On a drone's spray pump, a 30 mm pipe slides into the pump's inlet, and a ring nut must seal the joint by squeezing an O-ring (30 × 2 mm). Measure from the inlet's mouth, positive toward the pump. The inlet carries an outside thread of 40 mm, 2 mm pitch and 16 mm length. Its mouth opens in a cone 34.4 mm wide, where the O-ring lies. The pump's body begins at +19 mm, the filter housing ends at −16.7 mm, and the tank's wall passes 48 mm from the axis. Pressure is 2 bar, the liquid is farm chemicals, and the joint is undone by hand for cleaning. The year's need is 40,000.

The nut needs a thread, a floor that presses on the O-ring, and a grip for wet hands. Glass-filled polypropylene resists the chemicals and is stiff enough. At 2 bar the ring pushes back with only about 45 N: 222 mm² × 0.2 MPa.

The floor is 3 mm thick with a 30.6 mm hole, so the pipe passes with 0.3 mm a side and the O-ring can't escape. The thread's bore ends 0.6 mm before the floor and leaves a ledge about 1.4 mm wide, which lands on the inlet's mouth. Screwed home, the floor therefore stands 0.6 mm off the mouth and touches only the rubber, while the ledge bears on the pump. So the ring gets the same squeeze however hard the nut is turned.

The threaded part is 15 mm deep and ends 4 mm short of the pump's body. Outside the thread the wall is 3 mm. Fourteen ribs bring the outside to 59 mm, which gives the fingers a hold and stays well clear of the tank.

It is moulded with a plain bore, so the core pulls straight out, and the thread is chased afterwards.

The part in FreeCAD (millimetres):

```python
"""Union collar. The inlet's mouth lies at z = 36, and z grows toward the pump."""

from math import radians, tan

import FreeCAD as App
import Part
from FreeCAD import Vector

DRAFT = 1
VOLUTE_Z = 36
Z = Vector(0, 0, 1)


def rounded(length, width, r, z):
    """A centred rectangle with an arc in each corner."""
    x, y = length / 2 - r, width / 2 - r
    arcs = [
        Part.makeCircle(r, Vector(x, y, z), Z, 0, 90),
        Part.makeCircle(r, Vector(-x, y, z), Z, 90, 180),
        Part.makeCircle(r, Vector(-x, -y, z), Z, 180, 270),
        Part.makeCircle(r, Vector(x, -y, z), Z, 270, 360),
    ]
    edges = []
    for k, arc in enumerate(arcs):
        edges.append(arc)
        edges.append(Part.makeLine(arc.Vertexes[-1].Point, arcs[(k + 1) % 4].Vertexes[0].Point))
    return Part.Wire(edges)


def pad(length, width, z0, z1, r, draft=DRAFT):
    """An outline at z0, extruded to z1 and narrowing on the way by its draft."""
    inset = abs(z1 - z0) * tan(radians(draft))
    return Part.makeLoft([
        rounded(length, width, r, z0),
        rounded(length - 2 * inset, width - 2 * inset, r - inset, z1),
    ], True, True)


def boss(d, z0, z1, draft=DRAFT):
    height = abs(z1 - z0)
    return Part.makeCone(d / 2, d / 2 - height * tan(radians(draft)), height, Vector(0, 0, z0), Vector(0, 0, z1 - z0))


def rod(d, z0, z1):
    return Part.makeCylinder(d / 2, z1 - z0, Vector(0, 0, z0))


BRANCH_D = 30
COLLAR_THREAD = 40
COLLAR_DEPTH = 15
COLLAR_Z = (VOLUTE_Z - 3.6, VOLUTE_Z - 0.6, VOLUTE_Z + COLLAR_DEPTH)


def collar_moulding():
    """Squeezes an O-ring into the inlet's cone, and so on to the pipe."""
    back, floor, mouth = COLLAR_Z
    rib = pad(9, 3.4, mouth, back, 1.2).translated(Vector(COLLAR_THREAD / 2 + 5, 0, 0))
    ribs = [rib.rotated(Vector(0, 0, 0), Z, k * 360 / 14) for k in range(14)]
    part = boss(COLLAR_THREAD + 6, mouth, back).multiFuse(ribs).removeSplitter()
    part = part.cut(boss(COLLAR_THREAD - 2.4, mouth, floor, draft=0.6))
    return part.cut(rod(BRANCH_D + 0.6, back, floor))


part = collar_moulding()
part = part.cut(rod(COLLAR_THREAD, COLLAR_Z[2] - COLLAR_DEPTH, COLLAR_Z[2]))

result = part.removeSplitter()
Part.show(result)
```
